The lower half of a 40 mm toy drive module holds two gearmotors and their output sleeves. Datum: module centre; z = 0 at the split, z downward, x along the wheel axis.

- Motors 10 × 12 × 24 mm (y, z, x) lie at y = ±10.25. The one at +10.25 points to -x, the other to +x; gearbox faces are 12.6 mm from the middle. Each motor has a 4 mm bush on that face, a 1.2 mm tail behind its 24 mm, and a 9.5 mm pinion (17 teeth, module 0.5) that spans 14 to 18.2.
- Sleeves, 7.2 mm across, run on the x axis from 5 to 20.5 mm each side. Their 13 mm gears span 14 to 18.2. A hand on the car presses each inner end down with 15 N.
- The cover's 2 mm screws enter at (16.2, 16.2) and (-16.2, -16.2), 4.5 mm deep.
- At y = -20 a plug plate, 23 × 1.8 mm, reaches z = 14.9 and takes a 2 mm screw at y = -15.5. At y = 20 a four-lug plug of 7.7 mm radius enters, with a 1 mm contact board 3 mm behind the face. The plug is turned 42° to a stop, where its four detents, 9.6 mm from its axis, snap in.
- Cross pegs, 4.8 mm across, enter below at x, y = ±10, and in the rear face (y = 20) at x = ±10, z = 10.

The gears are greased. We need 10,000 a year.

With every axis in the split plane, motors and sleeves can be laid in from above and need no brackets. The base is moulded in ABS with 1.5 mm walls. One slide forms the rear coupling face.

Two cross ribs, 6.3 mm either side of the middle, cradle the motors with 0.1 mm of play and carry the sleeves' inner ends. At 15 N the seat pressure is 15/(7.2 × 1) = 2.1 MPa. The outer seats are in the side walls. Both are 7.45 mm across, which gives the sleeves 0.25 mm of clearance.

Walls from 12.7 mm outward locate the gearbox faces and close off the greased gears. The sleeves pass through them in 8 mm openings, so they run on two seats only.

The screws form their threads in 1.6 mm holes, and two posts align the cover. The peg sockets below and in the rear face are blind, 3.5 mm deep, with 1 mm of plastic behind them.

CAD program (build123d, mm):

```python
"""Motor base."""

from functools import cache
from math import copysign, cos, radians, sin, tan
from build123d import *

GRID = 20  # half the module's edge
MODULE = 2 * GRID  # edge of an active module
STEP = GRID / 2  # cross sockets lie this far from a module face's centre lines
EDGE = 0.4  # radius on outer edges
WALL = 1.5
DRAFT = 0.6
SEAM = 0.1  # play on each side of what a shell holds
CORNERS = [(x, y) for x in (-STEP, STEP) for y in (-STEP, STEP)]
CROSS_SPAN, CROSS_ARM = 4.8, 1.8
PLAY = 0.03  # on each side of a cross in its socket; the moulds hold both to 0.02, as for toy bricks
LEAD = 0.3  # lead-in of sockets and pegs
SOCKET_DEPTH, SOCKET_BOSS, STRAIGHT = 3.2, 6.8, 2.9  # a socket's lead-in and straight part together, the boss round it, and the straight part alone
BLIND_DEPTH, BLIND_BACK = 3.5, 4.5  # a module's socket, and the back of the floor that shuts it off from the electrics
DISC_D = 35.4
NOTCH_R, CATCH_R, NOTCH_ANGLE = 7.9, 6.8, 46  # female opening: notches on the axes, catches on the diagonals
MOUTH_LEAD, MOUTH_FLARE = 0.5, 4  # lead-in of opening and plug, and the degrees that it adds on each side of a notch
TWIST, STOP_PLAY = 42, 0.5  # degrees from the notch until a lug stands at the stop behind its catch
DETENT_R, DETENT_D, DETENT_DEPTH, DETENT_FLANK = 9.6, 1.6, 0.45, 52
RING_DEPTH = 3  # the ring board below the face
BOARD = 1  # thickness of every circuit board
RING_TAB = 7
RING_SHOULDER = 12.4
LUG_ANGLE = 32
PLUG_WIDTH, PLUG_HEIGHT = 23, 29.8
PIN_WORKING = 4.8
PIN_BOARD_DEPTH = PIN_WORKING - RING_DEPTH  # also the thickness of the plug's plate
PILOT_D = 1.6
CLEAR_D = 2.3
COUNTERBORE_D = 4.1
SCREW_TUBE = 6.2
SHORT_SCREW = 6
PLUG_SCREW_DEPTH, PLUG_SCREW_SEAT = 4.5, 16.2  # from the coupling face, and from the module's middle
LOCATOR_D, LOCATOR_HEIGHT = 2.4, 1.4  # posts of a lower shell that enter the corners of the upper one
SIDE_PAD = 0.3  # round pad on each side
GEAR_MODULE = 0.5
PINION_TEETH = 17
SLEEVE_TEETH = 24
GEAR_CENTRES = GEAR_MODULE * (PINION_TEETH + SLEEVE_TEETH) / 2
GEAR_FROM, GEAR_TO = 14, 18.2  # from the module's middle
HUB_RELIEF_D, HUB_RELIEF = 6.4, 0.4  # in the side wall, where the stub of a pinion's gate runs round
SEAT_D, SLEEVE_WAY = 7.45, 8  # the sleeve runs in two seats, and passes clear through the gear chamber's wall
MOTOR_FLATS = 10
MOTOR_D = 12
MOTOR_BUSH_D = 4
MOTOR_FACE, SADDLE_AT, RIB = 12.6, 6.3, 1
MOTOR_SCREWS, MOTOR_POSTS = [(-16.2, 16.2), (16.2, -16.2)], [(17.7, 17.7), (-17.7, -17.7)]
X, Y, Z = Vector(1, 0, 0), Vector(0, 1, 0), Vector(0, 0, 1)
ON = (Align.CENTER, Align.CENTER, Align.MIN)
UNDER = (Align.CENTER, Align.CENTER, Align.MAX)


def lean(length, angle=DRAFT):
    return length * tan(radians(angle))


def facing(origin, up, normal):
    """A plane by its normal and its y direction."""
    return Plane(origin, x_dir=Vector(up).cross(Vector(normal)), z_dir=normal)


def rib(x0, x1, y0, y1, tip, root):
    """A drafted rib that has these sizes at its tip and thickens toward its root."""
    more = 2 * lean(abs(root - tip))
    with BuildPart() as p:
        with BuildSketch(Plane(((x0 + x1) / 2, (y0 + y1) / 2, root), x_dir=X, z_dir=Z if tip > root else -Z)):
            Rectangle(abs(x1 - x0) + more, abs(y1 - y0) + more)
        extrude(amount=abs(root - tip), taper=DRAFT)
    return p.part


def boss(x, y, d, tip, root):
    """A drafted round boss or core pin, d across at its tip."""
    with BuildPart() as p:
        with Locations(Plane((x, y, root), x_dir=X, z_dir=Z if tip > root else -Z)):
            Cone(d / 2 + lean(abs(root - tip)), d / 2, abs(root - tip), align=ON)
    return p.part


def bore(d, depth, drafted=False):
    """A round hole with its lead-in, from z = 0 down."""
    with BuildPart() as p:
        if drafted:
            Cone(d / 2 - lean(depth / 2), d / 2 + lean(depth / 2), depth, align=UNDER)
        else:
            Cylinder(d / 2, depth, align=UNDER)
        Cone(d / 2, d / 2 + LEAD, LEAD, align=UNDER)
    return p.part


@cache
def cross(more=0.0, tips=None):
    """The cross section, grown all round by more, or by another amount at its tips."""
    with BuildSketch() as s:
        Rectangle(2 * CROSS_SPAN, CROSS_ARM + 2 * more)
        Rectangle(CROSS_ARM + 2 * more, 2 * CROSS_SPAN)
        Circle(CROSS_SPAN / 2 + (more if tips is None else tips), mode=Mode.INTERSECT)
    return s.sketch


@cache
def socket(depth=SOCKET_DEPTH):
    """A cross socket from z = 0 down: lead-in, then draft, and straight at its deep end."""
    straight, drafted = Pos(Z=STRAIGHT - depth) * cross(PLAY), depth - SOCKET_DEPTH
    sections = [cross(LEAD), *([Pos(Z=-LEAD) * cross(PLAY + lean(drafted))] if drafted > 0.1 else []), straight]
    with BuildPart() as p:
        loft(sections, ruled=True)
        extrude(straight, -STRAIGHT)
    return p.part


def sector(r0, r1, middle, angle):
    """Part of a ring, centred on the direction middle."""
    with BuildSketch() as s:
        Circle(r1)
        if r0:
            Circle(r0, mode=Mode.SUBTRACT)
        Polygon((0, 0), *[(2 * r1 * cos(radians(a)), 2 * r1 * sin(radians(a))) for a in (middle - angle / 2, middle + angle / 2)], align=None, mode=Mode.INTERSECT)
    return s.sketch


@cache
def bayonet_opening(flared=False):
    lead, flare = (MOUTH_LEAD, MOUTH_FLARE) if flared else (0, 0)
    with BuildSketch() as s:
        Circle(CATCH_R + 2 * lead)
        for middle in range(0, 360, 90):
            add(sector(0, NOTCH_R + lead, middle, NOTCH_ANGLE + 2 * flare))
    return s.sketch


@cache
def bayonet_room():
    """The opening with its lead-in, and the lugs' way behind the catches, which ends at a stop."""
    sweep = TWIST + LUG_ANGLE / 2 + STOP_PLAY
    with BuildPart() as p:
        loft([bayonet_opening(flared=True), Pos(Z=MOUTH_LEAD) * bayonet_opening()], ruled=True)
        extrude(bayonet_opening(), RING_DEPTH)
        for notch in range(0, 360, 90):
            extrude(Pos(Z=WALL) * sector(0, NOTCH_R, notch + sweep / 2, sweep), RING_DEPTH - WALL)
    return p.part


def detents(sink):
    """Four cones on the diagonals, which rise DETENT_DEPTH toward sink."""
    run = DETENT_DEPTH / tan(radians(DETENT_FLANK))
    with BuildPart() as p:
        with PolarLocations(DETENT_R, 4, 45):
            Cone(DETENT_D / 2 + run / 2, DETENT_D / 2 - run, 1.5 * DETENT_DEPTH, rotation=(0 if sink > 0 else 180, 0, 0), align=ON)
    return p.part.moved(Pos(Z=-sink * DETENT_DEPTH / 2))


CEILING = GRID - WALL


def locators(inside, places, root):
    """Posts on a lower shell's wall; their tapered tips stand past the seam, within the outline inside."""
    with BuildPart() as p:
        with Locations(*places):
            Cone(LOCATOR_D / 2 - 0.7, LOCATOR_D / 2, LOCATOR_HEIGHT, align=UNDER)
        extrude(inside, -LOCATOR_HEIGHT, mode=Mode.INTERSECT)
        for x, y in places:
            add(boss(x, y, LOCATOR_D, 0, root))
    return p.part


def plug_notch(s):
    return rib(-PLUG_WIDTH / 2 - SEAM, PLUG_WIDTH / 2 + SEAM, s * (GRID - PIN_BOARD_DEPTH), s * (GRID + 1), PLUG_HEIGHT / 2 + SEAM, -LOCATOR_HEIGHT)


def male_face(s):
    """Notch and screw seat for a coupling plug in the wall at y = s * GRID."""
    y = s * (GRID - PLUG_SCREW_DEPTH)
    add(boss(0, y, SCREW_TUBE, PLUG_HEIGHT / 2, CEILING))
    add(boss(0, y, COUNTERBORE_D, PLUG_SCREW_SEAT, GRID), mode=Mode.SUBTRACT)
    with Locations((0, y, PLUG_HEIGHT / 2)):
        Cylinder(CLEAR_D / 2, WALL, align=ON, mode=Mode.SUBTRACT)
    add(plug_notch(s), mode=Mode.SUBTRACT)


def female_ribs(s, reach):
    """Socket pads out to x = reach, two slotted ribs for a ring board and a rib that stops a lug, on the wall at y = s * GRID."""
    front, inner, wall = GRID - RING_DEPTH, STEP - SOCKET_BOSS / 2, s * (CEILING + 0.5)
    stop = Vector(CATCH_R, 0).rotate(Axis.Z, TWIST + LUG_ANGLE / 2)
    with BuildPart() as p:
        for side in (-1, 1):
            add(rib(side * inner, side * reach, s * (GRID - BLIND_BACK), wall, inner, CEILING))
            add(rib(side * (RING_TAB / 2 + 0.2), side * (RING_TAB / 2 + 1.4), s * (front - BOARD - 1.5), wall, RING_SHOULDER - 3, CEILING))
        add(rib(s * (stop.X - 0.4), s * (RING_TAB / 2 + 1.4), s * (front + 2 * SEAM), wall, stop.Y - 0.2, CEILING))
        with Locations((0, s * (front - BOARD / 2), 0)):
            Box(2 * inner - 1, BOARD + 2 * SEAM, RING_SHOULDER + 0.25, align=ON, mode=Mode.SUBTRACT)
    return p.part


def female_face(s):
    """Bayonet opening, detents and two blind cross sockets in the wall at y = s * GRID."""
    face = facing((0, s * GRID, 0), Z, -s * Y)
    with Locations(face):
        add(bayonet_room(), mode=Mode.SUBTRACT)
    with Locations(face.offset(lean(DETENT_R))):
        add(detents(1), mode=Mode.SUBTRACT)
    with Locations(*[facing((x, s * GRID, STEP), Z, s * Y) for x in (-STEP, STEP)]):
        add(socket(BLIND_DEPTH), mode=Mode.SUBTRACT)


def motor_outline(inset):
    with BuildSketch() as s:
        RectangleRounded(MODULE - 2 * inset, MODULE - 2 * inset, max(1.2 - inset, 0.5))
    return s.sketch


def motor_can(more):
    """Section of the motor: round, with flats across x."""
    with BuildSketch() as s:
        Circle(MOTOR_D / 2 + more)
        Rectangle(MOTOR_FLATS + 2 * more, 2 * MOTOR_D, mode=Mode.INTERSECT)
    return s.sketch


upper = False

hand, wall = 1 if upper else -1, MOTOR_FACE + 0.1
with BuildPart() as p:
    extrude(motor_outline(0), GRID, taper=DRAFT)
    fillet(p.edges().group_by(Axis.Z)[-1], EDGE)
    with BuildPart():
        Cylinder(DISC_D / 2, 2 * MODULE, rotation=(0, 90, 0))
        extrude(motor_outline(-SIDE_PAD), GRID, taper=DRAFT, mode=Mode.INTERSECT)
    extrude(motor_outline(WALL), CEILING, taper=DRAFT, mode=Mode.SUBTRACT)
    for s in (-1, 1):
        add(rib(s * wall, s * (wall + RIB), -CEILING, CEILING, 0, CEILING))  # wall of a gear chamber
        add(rib(s * (SADDLE_AT - RIB / 2), s * (SADDLE_AT + RIB / 2), -13.5, 13.5, 0, CEILING))
    for x, y in CORNERS:
        add(boss(x, y, SOCKET_BOSS, GRID - BLIND_BACK, CEILING))
    for x, y in MOTOR_SCREWS:
        add(rib(hand * copysign(wall + RIB / 2, x), hand * copysign(CEILING + 0.2, x), y - copysign(SCREW_TUBE / 2, y), copysign(CEILING + 0.2, y), 0, CEILING))
    add(female_ribs(1, wall + RIB / 2))
    if not upper:
        add(locators(motor_outline(WALL + SEAM), [(-x, y) for x, y in MOTOR_POSTS], CEILING))
    male_face(-1)
    female_face(1)
    with Locations(*[(x, y, GRID) for x, y in CORNERS]):
        add(socket(BLIND_DEPTH), mode=Mode.SUBTRACT)
    Cylinder(SEAT_D / 2, 2 * MODULE, rotation=(0, 90, 0), mode=Mode.SUBTRACT)
    for s in (-1, 1):
        with Locations((s * (wall + RIB / 2), 0)):
            Cylinder(SLEEVE_WAY / 2, 2 * RIB, rotation=(0, 90, 0), mode=Mode.SUBTRACT)
        nose = facing((0, s * GEAR_CENTRES, 0), Z, s * hand * X)
        with Locations(nose):
            Box(MOTOR_FLATS + 0.2, MOTOR_D + 2 * SEAM, MOTOR_FACE - 1, align=ON, mode=Mode.SUBTRACT)
            Cylinder((MOTOR_BUSH_D + SEAM) / 2, GEAR_FROM, align=ON, mode=Mode.SUBTRACT)
        with Locations(nose.offset(GEAR_TO)):
            Cylinder(HUB_RELIEF_D / 2, CEILING + HUB_RELIEF - GEAR_TO, align=ON, mode=Mode.SUBTRACT)
        extrude(nose * motor_can(SEAM), 1 - MOTOR_FACE, mode=Mode.SUBTRACT)
    for x, y in MOTOR_SCREWS:
        add(boss(hand * x, y, COUNTERBORE_D, WALL if upper else SHORT_SCREW, GRID), mode=Mode.SUBTRACT)
        with Locations(facing((hand * x, y, 0), Y, -Z)):
            add(bore(CLEAR_D if upper else PILOT_D, SHORT_SCREW), mode=Mode.SUBTRACT)

result = p.part
```
